Design the piece that joins the sheet case of a 160 mm dial gauge to its brass socket. The gauge hangs on the socket's stem alone, so weight counts.

Datum: the pointer's axis, y up, and the inner face of the case floor.

- **Case:** floor 0.6 mm thick, with 4.5 mm holes at (0, 0) and (±10.5, -47) for M4 x 5 screws driven from outside.
- **Socket:** a flat 4 mm in front of the floor, 11.4 mm wide, from y = -51.5 to -26, with M3 threads at (0, -31) and (0, -42). Below the flat the socket is round and reaches further back.
- **Floor contact:** nothing may stand out toward the floor.
- **Room:** a sensing tube passes 4.4 mm in front of the floor, left of the socket.
- **Load:** 15 N on the knob, on the pointer's axis, pushes the case backward.
- **Environment:** unheated sheds, -60 to +60 °C.
- **Volume:** 10,000 a year.

The gap between floor and socket is 4 mm, so a flat plate of that thickness fills it without a bend. It also gives each M4 screw nearly six turns of thread, which the 0.6 mm floor could not.

The outline is a T. A foot 34 mm wide takes the two lower case screws; a 13 mm stem runs up to the third. That weighs about 28 g, where a full rectangle would weigh about 60 g. The foot ends at y = -51, 0.5 mm above the socket's round part.

The socket screws go in from the back, countersunk to 6.7 mm, so their heads do not stand out toward the floor.

The knob's 15 N acts 31 mm above the upper socket screw: 465 N·mm. With the whole countersink taken out of the width, 6.3 x 4² / 6 = 16.8 mm³ remains, so 28 MPa.

It is blanked from DC01 steel and zinc plated against damp. The holes are drilled, since the tapping holes are narrower than the plate is thick.

The part in OpenSCAD (millimetres):

```openscad
// Support.

$fn = 96;

eps = 0.01;

t = 4;

CASE_SCREWS = [[0, 0], [-10.5, -47], [10.5, -47]];
SOCKET_SCREWS = [[0, -31], [0, -42]];
COUNTERSINK = 6.7;

// A foot with a narrower stem, rounded in the corners between them.
module profile() {
    offset(r = -3) offset(delta = 3) {
        // Foot
        hull()
            for (x = [-13, 13], y = [-47, -44.5])
                translate([x, y]) circle(r = 4);

        // Stem
        hull() {
            for (x = [-0.5, 0.5])
                translate([x, 0.5]) circle(r = 6);
            translate([-6.5, -45]) square([13, 1]);
        }
    }
}

// A through hole, countersunk at 90 degrees from the underside.
module countersunk_hole(d, countersink) {
    translate([0, 0, -eps]) {
        cylinder(h = t + 2 * eps, d = d);
        cylinder(h = countersink / 2 + eps, r1 = countersink / 2 + eps, r2 = 0);
    }
}

module support() {
    difference() {
        linear_extrude(height = t) profile();

        for (p = CASE_SCREWS)
            translate([p[0], p[1], -eps])
                cylinder(h = t + 2 * eps, d = 4);  // M4

        for (p = SOCKET_SCREWS)
            translate(p) countersunk_hole(3.4, COUNTERSINK);
    }
}

support();
```
